Design the spindle on which a drone's whole camera gimbal rolls by ±35°, driven with up to 0.014 N m and loaded at full thrust with 1.8 N, 38.6 mm from the datum. The datum is the outer face of the rear bearing: two 3 x 6 x 2 ball bearings, with inner rings 4 mm across, occupy 0 to 2 and 8.4 to 10.4, a 0.3 mm shim follows, and the rotor's hub with its 2.5 mm bore runs from 10.7 to 14.3. A spring preloads the bearings by 8 N, the surrounding boss ends 0.9 behind the datum and nothing may stand out of it, damp air gets in, and 600 are made a year.

The load hangs 29 mm beyond the front bearing. That bearing takes 1.8 x 37.6 / 8.4 = 8 N and the rear one about 6 N, small forces that still need a hard, true journal. The shaft is turned from stainless steel 420, hardened and ground, which also suits the damp.

The journal is 3.004 mm across, a light press in both inner rings, so the camera has no play to rattle in. A head 4 mm across and 0.7 thick holds the rear ring. It is as wide as the inner ring, so it never touches the outer one, and it stays inside the boss.

At 10.7 the shaft steps down to a 2.52 mm neck, pressed into the hub by 0.02 mm. The hub comes to rest on this step, which sets the rotor's height over the shim. Bending at the neck is 1.8 N x 27.9 mm = 50 N mm, or 32 MPa. The neck ends 0.2 mm inside the hub.

CAD program (FreeCAD, mm):

```python
"""Roll gimbal shaft. Its z runs toward the rotor's hub, and the rear bearing's outer face, the datum, lies at z = -3.6."""

import FreeCAD as App
import Part
from FreeCAD import Vector

PRESS = 0.02
RACE_PRESS = 0.004
SHAFT_NECK = 2.5
MOTOR_L = 8.5
BELL_BOSS = (5, 2.2)
SMALL_BEARING, BEARING_AT, MOTOR_SHIM = (3, 6, 2), (0.9, 4.8), 0.3
ROLL_TAIL = 4.5


def turned(profile):
    points = [Vector(u, 0, v) for u, v in profile]
    face = Part.Face(Part.makePolygon(points + points[:1]))
    return face.revolve(Vector(0, 0, 0), Vector(0, 0, 1), 360)


MOTOR_TOP = BEARING_AT[1] + SMALL_BEARING[2]


def gimbal_shaft_profile(tail=0):
    r, neck, top, shoulder = (SMALL_BEARING[0] + RACE_PRESS) / 2, (SHAFT_NECK + PRESS) / 2, MOTOR_L + BELL_BOSS[1] - 0.2, MOTOR_TOP + MOTOR_SHIM
    return [(neck - 0.3, top), (neck, top - 0.3), (neck, shoulder), (r, shoulder), (r, BEARING_AT[0] - tail), (2, BEARING_AT[0] - tail), (2, 0.2 - tail)]


tail = ROLL_TAIL

line = gimbal_shaft_profile(tail)
shaft = turned([(0, line[0][1]), *line, (0, line[-1][1])])

result = shaft
Part.show(result)
```
